A pool cleaner's moulded ASA body has a window through the underside of its nose, left by the tool that forms a latch catch above it. The window must be closed for good, because the pump draws on the room behind it. The datum is the window's centre on the nose's outer face. There the shaft measures 14.6 mm across and 6.6 mm fore and aft; it runs straight up and narrows by 0.75 degrees a side. The outer face slopes at 62 degrees to the horizontal, highest at the front. A moving latch hook comes down to 11.8 mm above the datum, 4.9 mm behind it, and from there its front slopes up over the window at 60 degrees to the horizontal. At most 80 mm of water stands on the closure, about 0.1 N, in chlorinated water and sun. 20,000 are needed a year.

With only 0.1 N to hold, the closure needs a good fit and no fastener: a plug glued into the shaft. I mould it in ASA like the body, so both age alike in the sun and take the same adhesive.

Its sides carry the shaft's own 0.75 degree taper with 0.03 mm of room on each side, which leaves a thin glue film and lets the plug centre itself as it is pushed up. It ends 0.3 mm below the hook's lowest point, but the taper alone wouldn't stop it there. With 0.03 mm of room a firm push would drive a plain plug 2.3 mm farther up, to about 0.5 mm from the hook's sloping front, and 0.02 mm more room a side would let it strike the hook. So the plug has a lip 1.5 mm wide on its left and right, just outside the shaft, which lands on the nose and stops it within 0.2 mm of its height. The lip's upper side is flat at the nose's slope: it touches the slightly bulging nose near the middle, and leaves up to 0.6 mm for glue at its ends.

The outer face follows the 62 degree slope and stands 2.5 to 3.4 mm proud of the nose, with its lowest corner cut off flat. Solid, the plug would sink as it cools, so a pocket from above leaves side walls of 1.5 to 1.9 mm and a 2 mm face. The pocket opens upward, in line with the draw, and the mould needs no slide.

The part in FreeCAD (millimetres):

```python
"""Nose plug. x runs across, -y to the front and z up; the brief's datum is at (0, -183.5, 35.5)."""

import math

import FreeCAD as App
import Part
from FreeCAD import Vector

DRAFT = 0.75
CATCH_Z = 59.4
CATCH_HALF = 7
WINDOW_Y = (-186.5, -180.5)
PLUG_FOOT = 26


def block(x0, x1, y0, y1, z0, z1, draft=DRAFT):
    """The outline at z0, narrowing by the draft on its way up or down to z1."""
    inset = abs(z1 - z0) * math.tan(math.radians(draft))
    low, high = (0, inset) if z1 > z0 else (inset, 0)
    # The wedge narrows along y, so it is drawn lying down and then stood up
    wedge = Part.makeWedge(
        x0 + low, min(z0, z1), -y1 + low, -y1 + high, x0 + high,
        x1 - low, max(z0, z1), -y0 - low, -y0 - high, x1 - high,
    )
    return wedge.rotated(Vector(0, 0, 0), Vector(1, 0, 0), 90)


def nose_slope(offset):
    """All that lies outside a plane at the nose's slope, which at the datum stands 0.9 mm plus the offset clear of the nose."""
    slope = Part.makeBox(60, 60, 40 - offset, Vector(-30, -30, -40))
    slope.Placement = App.Placement(Vector(0, -183.2, 33), App.Rotation(Vector(1, 0, 0), -62)) * slope.Placement
    return slope


def under_plug():
    return nose_slope(1.6).fuse(Part.makeBox(60, 60, PLUG_FOOT, Vector(-30, -210, 0)))


def make_nose_plug():
    plug = block(-CATCH_HALF - 0.47, CATCH_HALF + 0.47, WINDOW_Y[0] - 0.47, WINDOW_Y[1] + 0.47, CATCH_Z - 38, 47)
    # A lip on the left and right lands on the nose, and stops the plug below the hook
    lip = block(-CATCH_HALF - 2, CATCH_HALF + 2, WINDOW_Y[0] - 0.47, WINDOW_Y[1] + 0.47, CATCH_Z - 38, 47)
    plug = plug.fuse(lip.common(nose_slope(-0.9))).removeSplitter()
    plug = plug.cut(under_plug())
    hollow = block(-CATCH_HALF + 1.4, CATCH_HALF - 1.4, WINDOW_Y[0] + 1.4, WINDOW_Y[1] - 1.4, 47, PLUG_FOOT + 2)
    plug = plug.cut(hollow.cut(nose_slope(-0.4)))
    return plug.removeSplitter()


result = make_nose_plug()
Part.show(result)
```
